Six posts hold a small aircraft's top plate 26 mm above its deck. M3 screws enter from both ends: 5.5 mm deep from above, and 5 or 6 mm from below.

Four of the posts do a second job. Their lower screws clamp the arm roots under the deck with 2 kN each, and the post is what the screw pulls against. The deck is aluminium, 6061, with 3.2 mm holes. A soft antenna holder pushes over the other two; its bore can be made to suit. The battery adds at most 90 N, shared by all the posts.

Vibration is constant, and mass counts. We need 12,000 a year.

At this number a post should come off a bar lathe complete, so it is plain round 6061, 5 mm across, tapped from both ends and then anodised.

The threads are 7 mm deep in 8.5 mm pilots. That takes the longest screw with a millimetre to spare, and leaves about 7.5 mm of solid metal in the middle, so the two screws can't meet. A 0.3 mm chamfer takes off each outer edge.

The weak spot is the foot. Between the chamfer and the deck's 3.2 mm hole only 7.2 mm² bears, so 2 kN presses with about 280 MPa, roughly 6061's yield. The faces will bed in slightly. I keep the slim post for its mass, and ask for thread lock and a check of tightness after the first flights. The battery's 90 N is slight beside this.

CAD program (CadQuery, mm):

```python
"""Short standoff."""

from math import radians, tan
import cadquery as cq

ARM_T = 6
PLATE_T = 3
BAY_HEIGHT = 35
M3_HEAD = 1.65  # the aircraft stands on its button heads
M3 = 3
M3_PILOT, TAP_DEPTH, PILOT_DEPTH = 2.5, 7, 8.5  # blind M3 holes
Z_LOWER = M3_HEAD
Z_ARM = Z_LOWER + PLATE_T
Z_MOTOR = Z_ARM + ARM_T
Z_DECK = Z_MOTOR + PLATE_T
Z_TOP = Z_ARM + BAY_HEIGHT
POST_D = 5
LEAD_IN = 0.3


def blind_m3():
    """A tapped hole, upward from z = 0, with its pilot."""
    r, pilot = M3 / 2, M3_PILOT / 2
    return (
        cq.Workplane("XZ")
        .polyline([
            (0, 0),
            (r, 0),
            (r, TAP_DEPTH),
            (pilot, TAP_DEPTH),
            (pilot, PILOT_DEPTH),
            (0, PILOT_DEPTH + pilot * tan(radians(31))),
        ])
        .close()
        .revolve(360, (0, 0), (0, 1))
    )


length = Z_TOP - Z_DECK

post = (
    cq.Workplane("XY")
    .circle(POST_D / 2)
    .extrude(length)
    .edges("%CIRCLE")
    .chamfer(LEAD_IN)
    .cut(blind_m3())
    .cut(blind_m3().rotate((0, 0, 0), (1, 0, 0), 180).translate((0, 0, length)))
)

result = post
```
